- Encloses the motor and plugs behind a robot's elbow, and comes off for service.
- Datum: the housing's flat rear face and the forearm's roll axis; x backward, y left, z up.
- Housing edge: rounded, y = −78 to 88, z = −70 to 89, with a hump out to y = 106 between z = −38 and 55.
- M5 threads (y, z): (−34, 90), (44, 90), (−52, −63), (62, −63).
- Motor: 60 square, axis at y = 53.5, z = 7.5, ending at x = 120.
- Plug panel on the right: y = −57 to −18, its plugs reaching x = 70.
- Leads turn round at x = 140 near the axis.
- One 6 mm lead leaves underneath at x = 80, y = 40, in a grommet 16.4 outside.
- Moves with the arm, so light; knocks and coolant mist.
- 300 yearly.

The housing's outline is a rounded shape with a hump, and the cover has to carry it on and close it. Sand-cast A356 does this in one light piece, and 300 a year does not ask for a die.

The wall is 5 mm, for casting and for knocks. The main body runs 180 back, which leaves room behind the leads where they turn at 140. The hump over the motor closes earlier, at 163, since the motor ends at 120. Both shapes shrink steadily toward the rear, so pattern and core draw out along the axis without added draft.

Four ears carry M5 screws with 10 mm of metal under the heads, put in from behind, so the cover draws straight back. The lead through its wall is unplugged outside first, and fed in through its grommet as the cover draws back, until a hand reaches the plug panel and unplugs it there too; then the cover comes away. Only the seam, the screw seats and the holes are machined; the seam takes a bead of sealant. The lead's hole is 16.0, which squeezes the grommet by 0.4.

CAD program (CadQuery, mm):

```python
"""Rear cover, drawn in the elbow's axes: x forward, y left, z up.

The housing's rear face is x = 10. The forearm's roll axis, J4, runs along x at y = 0, z = 160.
"""

import math
import cadquery as cq

J4_HIGH = 160
STOCK = 3
CLEAR = {3: 3.4, 4: 4.5, 5: 5.5, 6: 6.6, 8: 9, 10: 11}
SPOT = {3: 6, 4: 8, 5: 10, 6: 11, 8: 15, 10: 18}


def section(x, z0, z1, y0, y1, n, parting):
    """A full, rounded outline across X, z0 to z1 high at y = parting."""
    z, half, edges = (z0 + z1) / 2, (z1 - z0) / 2, []
    turns = [k * math.pi / 400 for k in range(401)]
    rise = [abs(math.sin(t)) ** (2 / n) if 0 < k < 400 else 0 for k, t in enumerate(turns)]
    for y in (y0, y1):
        wide = y - parting
        fine = [cq.Vector(x, parting + wide * r, z + half * math.copysign(abs(math.cos(t)) ** (2 / n), math.cos(t))) for t, r in zip(turns, rise)]
        run = [0]
        for a, b in zip(fine, fine[1:]):
            run.append(run[-1] + (b - a).Length)
        points = [fine[0]]
        for k in range(1, 12):
            s = run[-1] * k / 12
            i = max(j for j in range(400) if run[j] <= s)
            points.append(fine[i] + (fine[i + 1] - fine[i]) * ((s - run[i]) / (run[i + 1] - run[i])))
        points.append(fine[-1])
        ways = [cq.Vector(0, way * wide, 0).normalized() * (run[-1] / 12) for way in (1, -1)]
        edges.append(cq.Edge.makeSpline(points, tangents=ways, parameters=list(range(13)), scale=False))
    return cq.Wire.assembleEdges(edges)


def even(rows, count):
    """Rows at even steps, on curves that pass through the given ones and never overshoot them."""
    steps = [math.hypot(b[0] - a[0], max(abs(v - u) for u, v in zip(a[1:5], b[1:5]))) for a, b in zip(rows, rows[1:])]
    rates = [[(v - u) / h for u, v in zip(a, b)] for a, b, h in zip(rows, rows[1:], steps)]
    slopes = [rates[0], *([2 * p * q / (p + q) if p * q > 0 else 0 for p, q in zip(a, b)] for a, b in zip(rates, rates[1:])), rates[-1]]
    out = []
    for i in range(count):
        s, k = i * sum(steps) / (count - 1), 0
        while k < len(steps) - 1 and s > steps[k]:
            s, k = s - steps[k], k + 1
        t, h = s / steps[k], steps[k]
        out.append([(1 + 2 * t) * (1 - t) ** 2 * a + t * (1 - t) ** 2 * h * p + t * t * (3 - 2 * t) * b + t * t * (t - 1) * h * q for a, b, p, q in zip(rows[k], rows[k + 1], slopes[k], slopes[k + 1])])
    return out


def inset(rows, wall):
    """The rows of the room that a wall leaves inside."""
    def slope(k, i):
        a, b = rows[max(k - 1, 0)], rows[min(k + 1, len(rows) - 1)]
        return (b[i] - a[i]) / (b[0] - a[0])
    return [(r[0], *(r[i] + wall * math.hypot(1, slope(k, i)) * (1 if i % 2 else -1) for i in range(1, 5)), r[5]) for k, r in enumerate(rows)]


LEAD_BUSH = (6.2, 16.4, 24)
SQUEEZE = 0.4
ELBOW_SEAM = 10
HOUSING_ROWS = [(0, 90, 249, -78, 88, 2.4), (90, 90, 248, -78, 87, 2.4), (170, 92, 245, -77, 83, 2.3), (210, 93, 238, -73, 76, 2.1), (248, 101, 220, -60, 60, 2)]
HUMP_ROWS = [(0, 122, 215, 8, 106, 3), (60, 123, 213, 8, 104, 3), (120, 130, 204, 8, 94, 2.8), (175, 146, 190, 8, 72, 2.5)]
COVER_EARS = ((-34, 250), (44, 250), (-52, 97), (62, 97))


def along_j4(rows):
    """A loft along J4 that is parted at y = 0, or 14 to the right of the first row's middle if the rows lie to one side."""
    y = 0 if rows[0][3] < 0 else (rows[0][3] + rows[0][4]) / 2 - 14
    return cq.Workplane(obj=cq.Solid.makeLoft([section(*row, y) for row in even(rows, 12)]))


COVER_WALL, EAR_R, EAR_HIGH = 5, 9, 10
COVER_ROWS = [(-170, 160, 212, -16, 34, 2.1), (-161, 143, 226, -33, 48, 2.2), (-140, 125, 239, -52, 64, 2.3), (-108, 110, 245, -66, 76, 2.4), (-56, 98, 247, -73, 84, 2.4), (ELBOW_SEAM + STOCK, *HOUSING_ROWS[0][1:])]
COVER_HUMP_ROWS = [(-153, 156, 196, 40, 84, 2.4), (-146, 144, 205, 28, 94, 2.8), (-130, 134, 210, 18, 100, 3), (-104, 127, 212, 12, 103, 3), (ELBOW_SEAM + STOCK, *HUMP_ROWS[0][1:])]


def rear_cover_body():
    cover, hump = along_j4(COVER_ROWS), along_j4(COVER_HUMP_ROWS)

    def where_they_meet(edge):
        middle = cq.Vertex.makeVertex(*edge.positionAt(0.5).toTuple())
        return all(middle.distance(loft.val()) < 0.01 for loft in (cover, hump))

    body = cover.union(hump).edges().filter(where_they_meet).fillet(8)
    ear = (
        cq.Sketch()
        .push([(EAR_R, 0)])
        .rect(4 * EAR_R, 2 * EAR_R)
        .reset()
        .vertices()
        .fillet(EAR_R - 0.5)
    )
    for y, z in COVER_EARS:
        inward = cq.Plane(origin=(ELBOW_SEAM + STOCK, y, z), xDir=(0, -y, J4_HIGH - z), normal=(-1, 0, 0))
        body = body.union(cq.Workplane(inward).placeSketch(ear).extrude(EAR_HIGH + STOCK + 2, taper=3))
    return body


def rear_cover_room():
    rooms = []
    for rows in (COVER_ROWS, COVER_HUMP_ROWS):
        room = inset(rows, COVER_WALL)
        rooms.append(along_j4([*room[1:-1], (room[-1][0] + 1, *room[-1][1:])]))
    return rooms[0].union(rooms[1])


seam = cq.Workplane("XY").box(8, 192, 178, centered=False).translate((ELBOW_SEAM, -82, 84))
screws = (
    cq.Workplane("YZ", origin=(ELBOW_SEAM + STOCK, 0, 0))
    .pushPoints(COVER_EARS)
    .circle(CLEAR[5] / 2)
    .extrude(-(EAR_HIGH + 2 + STOCK))
)
screw_seats = (
    cq.Workplane("YZ", origin=(ELBOW_SEAM - EAR_HIGH, 0, 0))
    .pushPoints(COVER_EARS)
    .circle(SPOT[5] / 2)
    .extrude(-(2 + STOCK))
)
lead = (
    cq.Workplane("XY", origin=(-70, 40, 98 - STOCK))
    .circle((LEAD_BUSH[1] - SQUEEZE) / 2)
    .extrude(LEAD_BUSH[2] + STOCK)
)

result = (
    rear_cover_body()
    .cut(rear_cover_room())
    .cut(seam)
    .cut(screws)
    .cut(screw_seats)
    .cut(lead)
)
```
